The last part of a robot's wrist carries the tool flange and must feel a 5 N touch, in three forces and three moments. Heights run toward the tool from the middle of the wrist coupling.
- Wrist: Ø64 spigot, from -3.8 to 5, with eight radial M3 threads at height 0, from 22.5° every 45°, and a Ø3 dowel at 0°, height -1, that reaches radius 34.2. A rubber cover 7.6 wide grips a Ø69 neck there.
- Tool flange: Ø63, with a Ø10 pilot and six M4 threads on Ø20; its hub seats at 31. It must float at its rim, where an O-ring seals.
- Circuit board: Ø62, on three M3 screws at radius 27.3, at 60°, 180° and 300°.
- Radial M8 × 0.5 socket at 0°, height 18.
- Gauges: two silicon half bridges on each 8.5 × 6 mm backing, factor 150.
- Loads: 49 N at the tool face (height 49.6), 43 N m round the axis, where the wrist's brake slips.
- 4,000 a year.

All load has to pass through something that bends measurably. I leave a 5 mm web across the body and mill three windows in it. Hub and ring are then joined by three spokes, 7 mm wide at the waist and 9.5 mm long, each with room for one gauge.

A 5 N push along the axis strains each spoke by only about 2 microstrain under its gauge. With a factor of 150 the silicon gauges still change by 0.03%. The 43 N m twist puts about 750 N on each spoke, or 21 MPa of shear at the waist, so 7075 stays far from yield and returns to zero. The windows' round ends widen the spokes toward their roots.

The body is turned from bar, then milled. One side is bored Ø64 for spigot and board. The other is Ø63.5, so the flange floats with 0.25 mm all round and only the soft O-ring can take a little of its load past the spokes. Apart from the thinner Ø69 neck, walls of at least 5.5 mm on both sides of the web keep the ring stiff; only at the flat that seats the socket are they down to 4.5 mm.

CAD program (CadQuery, mm):

```python
"""Force sensor body. The tool lies toward -z: the brief's height h is at z = -50 - h."""

import math
import cadquery as cq

OUT, BAND = 50, 7.6
FLANGE_REACH = 99.6  # axis 5 to the tool face
LEAD_IN = 0.5
SPIGOT_D = 64
NECK_D = 69
NECK_SCREWS = 8
DOWEL_Z = 1
DOWEL_SLOT = 3.03
TOOL_D = 63
TOOL_STEP = 6.5
SENSOR_D, SOCKET_Z, SOCKET_X, SOCKET_FLAT = 75, -68, 36.5, 14.3
WEB_Z, WEB_T, HUB_R, WEB_R, SPOKE_W, HUB_PCD, HUB_PILOT = -76, 5, 14.5, 24, 7, 20, 10  # force sensor
SPOKES = (60, 180, 300)
TOOL_POST_R = 27.3
CLEARANCE = {3: 3.4, 4: 4.5}
NECK_TURNS = [(k + 0.5) * 360 / NECK_SCREWS for k in range(NECK_SCREWS)]


def polar(r, degrees, *z):
    return (r * math.cos(math.radians(degrees)), r * math.sin(math.radians(degrees)), *z)


def shifted(points, z):
    return [(x, z + y) for x, y in points]


def radial(r, turn, z):
    """A place on a round skin, with its z pointing outward."""
    return cq.Workplane(cq.Plane(origin=polar(r, turn, z), xDir=(0, 0, -1), normal=polar(1, turn, 0)))


def neck_points(deep):
    """The socket of a screwed coupling, from the floor of its bore round to the shoulder; the screws lie at z = 0."""
    end, bore = BAND / 2, SPIGOT_D / 2
    return [(bore, -deep), (bore, end - LEAD_IN), (bore + LEAD_IN, end), (NECK_D / 2, end), (NECK_D / 2, -end)]


def sensor_body_outside():
    front = TOOL_STEP - FLANGE_REACH
    return [(SENSOR_D / 2 - 1.5, front), (SENSOR_D / 2, front + 1.5), (SENSOR_D / 2, -OUT - BAND / 2), *shifted(neck_points(0), -OUT)[:2:-1]]


def sensor_body_inside():
    front, gap, web = TOOL_STEP - FLANGE_REACH, TOOL_D / 2 + 0.25, WEB_Z - WEB_T  # the flange floats in the gap, which its O-ring closes
    return [(gap + LEAD_IN, front), (gap, front + 1), (gap, web), (HUB_PILOT / 2 + LEAD_IN, web), (HUB_PILOT / 2, web + LEAD_IN), (HUB_PILOT / 2, WEB_Z), *shifted(neck_points(-WEB_Z - OUT), -OUT)[:3]]


def sensor_windows():
    """Three windows leave three spokes between hub and ring."""
    r, width = (HUB_R + WEB_R) / 2, WEB_R - HUB_R
    clear = math.degrees(math.asin((SPOKE_W + width) / 2 / r))
    windows = cq.Workplane("XY")
    for turn in SPOKES:
        start, middle, end = turn + clear, turn + 60, turn + 120 - clear
        windows = (
            windows.moveTo(*polar(WEB_R, start))
            .threePointArc(polar(WEB_R, middle), polar(WEB_R, end))
            .tangentArcPoint(polar(HUB_R, end), relative=False)
            .threePointArc(polar(HUB_R, middle), polar(HUB_R, start))
            .tangentArcPoint(polar(WEB_R, start), relative=False)
            .close()
        )
    return windows.extrude(-FLANGE_REACH)


part = (
    cq.Workplane("XZ")
    .polyline(sensor_body_outside() + sensor_body_inside()[::-1])
    .close()
    .revolve(360, (0, 0), (0, 1))
    .cut(sensor_windows())
)
part = (
    part.copyWorkplane(cq.Workplane("XY", origin=(0, 0, WEB_Z)))
    .polarArray(HUB_PCD / 2, 0, 360, 6)
    .hole(CLEARANCE[4])
)
part = (
    part.copyWorkplane(cq.Workplane("XY", origin=(0, 0, WEB_Z)))
    .pushPoints([polar(TOOL_POST_R, turn) for turn in SPOKES])
    .hole(3)
)

for turn in NECK_TURNS:
    part = part.cut(radial(NECK_D / 2, turn, -OUT).circle(CLEARANCE[3] / 2).extrude(-4))

# The dowel slot opens at the neck's end.
part = part.cut(
    radial(NECK_D / 2 - 4, 0, DOWEL_Z - OUT)
    .center(-1.25, 0)
    .slot2D(3.1 + DOWEL_SLOT, DOWEL_SLOT)
    .extrude(4)
)

socket = radial(SOCKET_X, 0, SOCKET_Z)
part = part.cut(socket.rect(SOCKET_FLAT, 30).extrude(5))  # flat for the socket
part = part.cut(socket.circle(4).extrude(-6))  # M8 x 0.5

result = part
```
